Twelve magnets spin around the stator of a drone motor. The ring behind them has to close their magnetic circuit and hold them in. Heights are from the ring's lower edge.

- Magnets: 2.4 mm wide, 2.6 high, 0.037 g each, outer faces on an 11.96 mm circle, standing from 0.1 to 2.7. They are glued in from below and meet the air gap at about 0.85 T.
- A cap with a 12.63 mm rim presses in from above and stops at height 2.7. It needs a seat 0.7 mm deep.
- Motor wires pass 0.65 mm below.
- Speed 50,000 rpm.
- Damp grass must not rust it.
- 12,000 a year.

Flux, not spin, sets the wall. Half of each magnet's field turns each way in the ring, so a 0.7 mm wall carries about 1.2 × 0.85 / 0.7 = 1.46 T, which plain steel takes. At full speed each magnet pushes outward with about 5.7 N. Twelve of them, with the ring's own mass, add only about 14 MPa of stress.

The ring is therefore 13.4 mm outside with a 12 mm bore, which leaves 0.02 mm for glue behind the magnets. At the top the bore opens to 12.6 mm for a depth of 0.7, so the cap presses in 0.03 tight and stops on the step. Small lead-ins at both ends guide cap and magnets.

I turn it from free-cutting steel tube, outside and bores in one chucking so that they run true, and nickel-plate it against rust.

The model, in CadQuery:

```python
"""Yoke ring."""

import cadquery as cq

LEAD_IN = 0.1
BELL_D, YOKE_BORE, YOKE_Z, YOKE_H = 13.4, 12, 2.8, 3.4
RIM_D = 12.6
RIM_Z = 5.5


def turned(profile):
    """A section (radius, height) in the XZ plane, to revolve."""
    return cq.Workplane("XZ").polyline(profile).close()


bore, seat, step = YOKE_BORE / 2, RIM_D / 2, RIM_Z - YOKE_Z
yoke = turned([
    (bore + LEAD_IN, 0),
    (BELL_D / 2, 0),
    (BELL_D / 2, YOKE_H),
    (seat + LEAD_IN, YOKE_H),
    (seat, YOKE_H - LEAD_IN),
    (seat, step),
    (bore, step),
    (bore, 2 * LEAD_IN),
]).revolve(360, (0, 0), (0, 1))

result = yoke
```
